Two of these sliding jaws carry a gripper's fingers; that makes 3,000 a year. Datum: guide floor, and the gripper's centre with the jaws closed.

The aluminium guide ends 50 mm from the centre. It has a crossbar space 28 x 11 mm and above it a neck slot 18 mm wide. Travel is 10 mm outward. A fixed plate reaches 16 mm from the centre, with its underside at 19 mm and its top at 19.8 mm, and must cover any opening in the jaw.

A wedge 14 mm wide drives the jaw both ways. Its wing is 4.5 mm thick, slopes 35 degrees from vertical and has grooves 4 mm wide and 3 mm deep behind it. The wing's outer face passes 15 mm out at 4.4 mm height.

Fingers use two M6 screws at 25.5 and 45.5 mm with 10 mm centring. They load the jaw with 440 N, 65 mm above its top. A switch target, 12 x 6.5 x 14.5 mm, sits underneath at the outer end. An M2.5 screw along the jaw sets it against a spring 3.5 to 8 mm long. The fixed switch, 8 mm across, looks up at it 45.1 mm from the centre and must not see the jaw's own steel. Greased, some dust.

The finger's load tips the jaw with 440 N x 80 mm = 35 N m, so length in the guide matters most. At 51 mm long, the jaw keeps 39.5 mm engaged when open, and the guide sees a pair of 1.3 kN forces, one on its floor and one on its shoulders. I mill it from 16MnCr5, then case harden and grind it.

The neck is 17.92 mm wide and guides sideways. The 27.6 mm crossbar has room at its edges and only carries the tipping. A grease pocket lies in each shoulder.

The slanted T-slot has 0.1 mm of play on the wing, and lips 2.5 mm high reach into the wedge's grooves. A ramp at its mouth leads the wedge in. The ramp ends 5.5 mm from the inner end, so it is still under the plate at full stroke.

The inner 19 mm is 18.6 mm high and passes 0.4 mm below the plate. The rest is 20.2 mm high, which lifts the fingers clear of it. A slot 24.5 mm long underneath holds the switch target.

The part in build123d (millimetres):

```python
"""Base jaw. The origin lies at the inner end, on the guide's floor."""

from math import cos, radians, sin, tan
from build123d import *

M2_5 = (2.5, 0.45, 2.05)
M6 = (6, 1, 5)
DRILL_POINT = 140
LEAD_IN = 0.3
WEDGE_ANGLE = 35  # from vertical
GUIDE_FLOOR = 34
BAR_H = 11
NECK_W = 18
SEAT_D, SEAT_DEPTH = 10, 2.5
PISTON_H = 8
PISTON_LOW = 2.4
DISH_DEPTH = 3
ROD_SEAT_DEPTH = 1
WEDGE_TOP_L = 30
WEDGE_W = 14
WEDGE_H = 8
WING_T = 4.5
ROD_L = 24
ROD_END_Z = PISTON_H - DISH_DEPTH - ROD_SEAT_DEPTH
WEDGE_LOW = PISTON_LOW + ROD_END_Z + ROD_L
JAW_L, JAW_H, JAW_INNER_X = 51, 20.2, 0.5
JAW_BAR_W, JAW_BEVEL, JAW_ROOT_R, GUIDE_PLAY = 27.6, 0.8, 0.8, 0.08
JAW_STEP_L, JAW_STEP_H, JAW_END_BEVEL = 19, 18.6, 0.6
JAW_LEAD = 0.5  # all round the end that enters the guide
MOUTH_L, MOUTH_DEPTH = 3.5, 2  # the slot's mouth and its ramp stay under the top plate with the jaw wide open
FINGER_HOLE_X, FINGER_PITCH, FINGER_TAP = 25, 20, (M6, 10.5, 12)
HOOK_PLAY, HOOK_SIDE_PLAY, LIP_T, LIP_H = 0.1, 0.3, 3.6, 2.5
GREASE_L, GREASE_DEPTH, GREASE_R, GREASE_LAND = 10, 0.5, 3, 1
CAM_SLOT_W, CAM_SLOT_H, CAM_SLOT_R = 12.2, 7, 3.5
CAM_SLOT_L, CAM_AXIS_Z = 24.5, 4.6  # keeps the open jaw's own steel off the switch's face
CAM_TAP = (M2_5, 7.8, 8.8)


def facing(point, outward):
    """A place on a face, with Z pointing out of the metal."""
    return Location(Plane(origin=point, z_dir=outward))


def wing_plane(x, z):
    """Square to the slope of a wing whose outer face passes through x, z; local X points out of that face."""
    a = radians(WEDGE_ANGLE)
    return Plane(origin=(x, 0, z), x_dir=(cos(a), 0, sin(a)), z_dir=(-sin(a), 0, cos(a)))


JAW_WING = wing_plane(WEDGE_TOP_L / 2 - JAW_INNER_X, WEDGE_LOW + WEDGE_H - GUIDE_FLOOR)


def hole(*steps, lead=LEAD_IN, point=True, behind=0):
    """What a stepped hole takes away, down from z = 0; steps are (diameter, depth), and the last ends in the drill's point."""
    radius = steps[0][0] / 2
    corners, top = [(0, behind)] + [(radius + lead, behind)] * bool(lead), -lead or behind
    for d, depth in steps:
        corners += [(d / 2, top), (d / 2, -depth)]
        top = -depth
    corners.append((0, top - point * d / 2 / tan(radians(DRILL_POINT / 2))))
    with BuildPart() as cutter:
        with BuildSketch(Plane.XZ):
            Polygon(*reversed(corners), align=None)
        revolve(axis=Axis.Z)
    return cutter.part


def tapped(thread, depth, drilled, **options):
    return hole((thread[0], depth), (thread[2], drilled), **options)


def jaw_section(height):
    """Crossbar and neck, with the guide's floor at y = 0."""
    low, shoulder = GUIDE_PLAY / 2, BAR_H - GUIDE_PLAY / 2
    with BuildSketch() as section:
        with Locations((0, low)):
            Rectangle(JAW_BAR_W, shoulder - low, align=(Align.CENTER, Align.MIN))
            chamfer(section.vertices(), JAW_BEVEL)
            Rectangle(NECK_W - GUIDE_PLAY, height - low, align=(Align.CENTER, Align.MIN))
        fillet(section.vertices().sort_by_distance((0, shoulder, 0))[:2], JAW_ROOT_R)
    return section.sketch


neck_w, shoulder = NECK_W - GUIDE_PLAY, BAR_H - GUIDE_PLAY / 2
slot_w, mouth_z = WEDGE_W + HOOK_SIDE_PLAY, JAW_STEP_H - MOUTH_DEPTH
with BuildPart() as jaw:
    extrude(Plane.YZ * jaw_section(JAW_H), amount=JAW_L, dir=(1, 0, 0))
    # the step passes under the top plate, and its ramp leads the wing into the slot
    with BuildSketch(Plane.XZ):
        Polygon((0, mouth_z), (MOUTH_L, mouth_z), (MOUTH_L + MOUTH_DEPTH, JAW_STEP_H), (JAW_STEP_L, JAW_STEP_H), (JAW_STEP_L, JAW_H), (0, JAW_H), align=None)
    extrude(amount=NECK_W / 2, both=True, mode=Mode.SUBTRACT)
    # lead-in all round the inner end, and bevels at the outer end
    chamfer(jaw.faces().sort_by(Axis.X)[0].edges(), JAW_LEAD)
    with BuildSketch() as plan:
        Rectangle(JAW_L, JAW_BAR_W, align=(Align.MIN, Align.CENTER))
        chamfer(plan.vertices().group_by(Axis.X)[-1], JAW_BEVEL)
    extrude(amount=JAW_H, mode=Mode.INTERSECT)
    chamfer(jaw.edges().filter_by(Axis.Y).group_by(Axis.Z)[0].sort_by(Axis.X)[-1], JAW_END_BEVEL)
    # a grease pocket in each shoulder
    with BuildSketch(Plane.XY.offset(shoulder)):
        with Locations(*[(JAW_L / 2, side * ((neck_w + GREASE_L) / 2 + GREASE_LAND)) for side in (-1, 1)]):
            RectangleRounded(GREASE_L, GREASE_L, GREASE_R)
    extrude(amount=-GREASE_DEPTH, mode=Mode.SUBTRACT)
    # slanted T-slot for the wing
    with BuildSketch(JAW_WING):
        with Locations((HOOK_PLAY / 2, 0)):
            Rectangle(JAW_H, slot_w, align=(Align.MAX, Align.CENTER))
        with Locations(*[(-WING_T - HOOK_PLAY / 2, side * slot_w / 2) for side in (-1, 1)]):
            Rectangle(LIP_T, 2 * LIP_H, align=(Align.MAX, Align.CENTER), mode=Mode.SUBTRACT)
    extrude(amount=JAW_H, both=True, mode=Mode.SUBTRACT)
    # slot and thread for the switch cam
    with BuildSketch():
        with Locations((JAW_L, 0)):
            RectangleRounded(2 * CAM_SLOT_L, CAM_SLOT_W, CAM_SLOT_R)
    extrude(amount=CAM_SLOT_H, mode=Mode.SUBTRACT)
    with Locations(facing((JAW_L - CAM_SLOT_L, 0, CAM_AXIS_Z), (1, 0, 0))):
        add(tapped(*CAM_TAP), mode=Mode.SUBTRACT)
    # finger threads: the inner one is blind, the outer one runs into the cam's slot
    with Locations((FINGER_HOLE_X, 0, JAW_H)):
        add(hole((SEAT_D, SEAT_DEPTH), (M6[0], FINGER_TAP[1]), (M6[2], FINGER_TAP[2]), point=False), mode=Mode.SUBTRACT)
    with Locations((FINGER_HOLE_X + FINGER_PITCH, 0, JAW_H)):
        add(hole((SEAT_D, SEAT_DEPTH), (M6[0], JAW_H - CAM_SLOT_H)), mode=Mode.SUBTRACT)

result = jaw.part
```
